Customers plug a power cable and a feedback cable into the end of a linear stage. Design the panel that holds the two sockets on the base's rear wall.

Measure from the stage's end inward, and up from the table.
- Base wall: M4 threads 27, 51 and 65 mm in, all 13 mm up. The middle one is for an earth lug, which needs a clear seat.
- Sockets: M12 × 1, with 15 mm across flats. Each stands 15 mm out of the panel toward the stage's end and must not pass it. Its thread is 8 mm long and takes a 3 mm nut behind the panel.
- Mating plugs are up to 20 mm across.
- A cable tube begins 77 mm in. Keep within 30 mm of the wall and 60 mm of height.

Someone will pull on a cable: allow 100 N. 400 a year.

The panel stands square to the wall, so a length of angle gives both faces in one piece. I saw it from 60 × 25 × 4 mm section in 6063 and drill it; no bending or welding is needed.

The short leg is the panel. It stands 15 mm in from the stage's end, so the sockets finish level with it. At 4 mm thick it leaves enough of the 8 mm thread for the nut. The two 12.2 mm holes lie one above the other, 22 mm apart, so 20 mm plugs fit side by side. That makes the bracket 44 mm high.

A 100 N pull, 11.5 mm from the corner, bends a section 44 × 4 mm: 1,150 / 117 = 10 MPa, which is little.

The long leg lies on the wall and takes two M4 screws, with the earth screw between them. It ends 2 mm before the cable tube.

The part in build123d (millimetres):

```python
"""Socket bracket. An angle whose long leg lies on the base, and whose short leg holds the two sockets.

x runs out from the base's wall, y inward from the panel's outer face, which is 15 mm in from the stage's end, and z up from the table.
"""

from build123d import *

CLEAR = {2.5: 2.9, 3: 3.4, 4: 4.5, 5: 5.5, 6: 6.6}
REAR_SCREW_Z = 13
ANGLE = 4
ANGLE_LEGS = (60, 25)
ANGLE_HEIGHT = 44
ANGLE_Z = 23
ANGLE_SCREWS = (12, 50)
EARTH_X = 36
PLUG_Y = 15.5
PLUG_Z = 11
PLUG_HOLE = 12.2
BELOW = (Align.CENTER, Align.CENTER, Align.MAX)


def both(*values):
    return sorted({way * v for v in values for way in (-1, 1)})


def level(z):
    return Plane.XY.offset(z)


def facing(point, normal):
    return Plane(origin=point, z_dir=normal).location


def drilled(d, depth):
    Cylinder(d / 2, depth, align=BELOW, mode=Mode.SUBTRACT)


def angle_holes():
    """Point and normal of the holes for the base's screws and for the sockets."""
    return ([((ANGLE, x, REAR_SCREW_Z), (1, 0, 0)) for x in (*ANGLE_SCREWS, EARTH_X)],
            [((PLUG_Y, 0, ANGLE_Z + z), (0, -1, 0)) for z in both(PLUG_Z)])


with BuildPart() as bracket:
    with BuildSketch(level(ANGLE_Z)):
        Rectangle(ANGLE, ANGLE_LEGS[0], align=Align.MIN)
        Rectangle(ANGLE_LEGS[1], ANGLE, align=Align.MIN)
    extrude(amount=ANGLE_HEIGHT / 2, both=True)
    for holes, d in zip(angle_holes(), (CLEAR[4], PLUG_HOLE)):  # the sockets' thread is M12 x 1
        with Locations([facing(*hole) for hole in holes]):
            drilled(d, ANGLE)

result = bracket.part
```
